A motor above a furnace roof drives an impeller hanging in air at 850 °C. This part joins them. Heights are below the motor's flange face.

- Motor shaft: 19 in diameter, 40 long, key 6 wide and 30 long, from 5 to 35, 21.5 over the key. Its own bearings carry everything.
- Motor spigot: 130 in diameter, down to 3.5; it stands still.
- Cooling wheel: bore 40 H7, from 35 to 59, held by a set screw.
- Graphite ring: bore 30.5, from 83 to 93; below it a 38 bore through the insulation, down to 205.
- Impeller: 4 kg; upper face of the hub at 219; bore 20 H7, 40 long, key 6 x 6 x 28. Below it an M16 washer 3 thick, a nut of 14.8 and a lock nut of 8.
- Torque 5.1 N m, 11 at starting; 1400 rpm.
- The impeller must not drop if a screw loosens.
- As little heat as possible should reach the motor.
- 60 a year.

One turned piece of stainless 310, 284 long, spans from motor to impeller. Its head, 40 in diameter and 55 long, starts 4 below the flange, 0.5 clear of the spigot, and has a 19 H7 bore, 44 deep, with a 6 mm keyway. The cooling wheel sits on its outside. A 5 mm cross pin through head and motor shaft carries the weight, and an M6 set screw opposite the keyway takes up play.

Below the head the shaft is 30, which runs in the graphite ring with 0.25 all round. It is drilled 18 to a depth of 185. That removes 36% of the section and so of the heat path. Torsion there is only 2.4 MPa at 11 N m.

The impeller seat is 20 in diameter and 38 long, 2 shorter than the hub, so the nut clamps the hub and not the shaft. Its keyway is the weakest section in torsion: on a 16.5 core, 11 N m gives about 12 MPa. The M16 thread, 27 long after a relief, takes both nuts. The shaft is balanced with the impeller.

The part in OpenSCAD (millimetres):

```openscad
// Fan shaft. z = 0 is its upper end, which goes over the motor's shaft.

$fn = 96;
eps = 0.01;

BREAK = 0.5;  // chamfer on turned ends
RELIEF = [13, 4];  // DIN 76 thread relief of M16: diameter, width
MOTOR_Z = 1755;  // the flange's seat
IMPELLER_Z1 = 1536;
SHAFT_D = 30;
SHAFT_HEAD_D = 40;
SHAFT_HEAD_L = 55;
SHAFT_GAP = 4;
SHAFT_BORE_L = 44;
SHAFT_KEYWAY_L = 33;
HEAT_BREAK = [18, 185];  // the shaft is drilled hollow, to lead less heat to the motor
SHAFT_L = MOTOR_Z - SHAFT_GAP - IMPELLER_Z1;  // to the impeller's shoulder
SHAFT_FILLET = 3;
SHAFT_CHAMFER = 1.5;
SEAT_SLIP = 0.02;  // off the seat of the impeller (g7)
HEAD_SLIP = 0.04;  // off the seat of the cooling wheel (f7)
CHIP_ROOM = [25, 4];  // groove at the end of the blind keyway
SET_SCREW_DROP = 16;
SEAT_D = 20;
SEAT_L = 38;
SHAFT_THREAD = 16;
SHAFT_THREAD_L = 27;
KEY_W = 6;  // DIN 6885
KEY_L = 28;
KEY_IN_SHAFT = 3.5;
KEY_IN_HUB = 2.8;
HUB_L = 40;
IEC_MOTOR_D = 19;  // shaft diameter
SPRING_PIN_D = 5;  // ISO 8752: diameter of the drilled hole

module turned_shaft() {
    head_r = (SHAFT_HEAD_D - HEAD_SLIP) / 2;
    shaft_r = SHAFT_D / 2;
    seat_r = (SEAT_D - SEAT_SLIP) / 2;
    thread_r = SHAFT_THREAD / 2;
    seat_end = -SHAFT_L - SEAT_L;
    thread_start = seat_end - RELIEF[1];
    thread_end = thread_start - SHAFT_THREAD_L;

    rotate_extrude()
        polygon(concat(
            [
                [0, 0],
                [head_r - BREAK, 0],
                [head_r, -BREAK],
                [head_r, -SHAFT_HEAD_L + BREAK],
                [head_r - BREAK, -SHAFT_HEAD_L]
            ],
            // fillet under the head
            [for (i = [0 : 24]) let (a = 90 + i * 90 / 24) [
                shaft_r + SHAFT_FILLET + SHAFT_FILLET * cos(a),
                -SHAFT_HEAD_L - SHAFT_FILLET + SHAFT_FILLET * sin(a)
            ]],
            [
                [shaft_r, -SHAFT_L],
                [seat_r, -SHAFT_L],
                [seat_r, seat_end + BREAK],
                [seat_r - BREAK, seat_end],
                [RELIEF[0] / 2, seat_end],
                [RELIEF[0] / 2, thread_start],
                [thread_r, thread_start],  // M16
                [thread_r, thread_end + SHAFT_CHAMFER],
                [thread_r - SHAFT_CHAMFER, thread_end],
                [0, thread_end]
            ]
        ));
}

// H7 on the motor's shaft, keyway to DIN 6885
module motor_bore() {
    translate([0, 0, -SHAFT_BORE_L])
        cylinder(d = IEC_MOTOR_D, h = SHAFT_BORE_L + eps);
    translate([0, 0, -BREAK])
        cylinder(r1 = IEC_MOTOR_D / 2, r2 = IEC_MOTOR_D / 2 + BREAK + eps, h = BREAK + eps);
    translate([0, 0, -HEAT_BREAK[1]])
        cylinder(d = HEAT_BREAK[0], h = HEAT_BREAK[1] + eps);
    translate([-KEY_W / 2, 0, -SHAFT_KEYWAY_L - eps])
        cube([KEY_W, IEC_MOTOR_D / 2 + KEY_IN_HUB, SHAFT_KEYWAY_L + 2 * eps]);
    translate([0, 0, -SHAFT_KEYWAY_L - CHIP_ROOM[1]])
        cylinder(d = CHIP_ROOM[0], h = CHIP_ROOM[1]);
}

module impeller_keyway() {
    translate([0, SEAT_D / 2 - KEY_IN_SHAFT, -SHAFT_L - HUB_L / 2])
        hull()
            for (s = [-1, 1])
                translate([0, 0, s * (KEY_L - KEY_W) / 2])
                    rotate([-90, 0, 0])
                        cylinder(d = KEY_W, h = KEY_W);
}

difference() {
    turned_shaft();
    motor_bore();
    translate([0, 0, -SET_SCREW_DROP]) {
        rotate([90, 0, 0])
            cylinder(d = 6, h = SHAFT_HEAD_D);  // M6
        // for the pin that the fan hangs on; it guides the drill through the motor's shaft
        rotate([0, 90, 0])
            cylinder(d = SPRING_PIN_D, h = 2 * SHAFT_HEAD_D, center = true);
    }
    impeller_keyway();
}
```
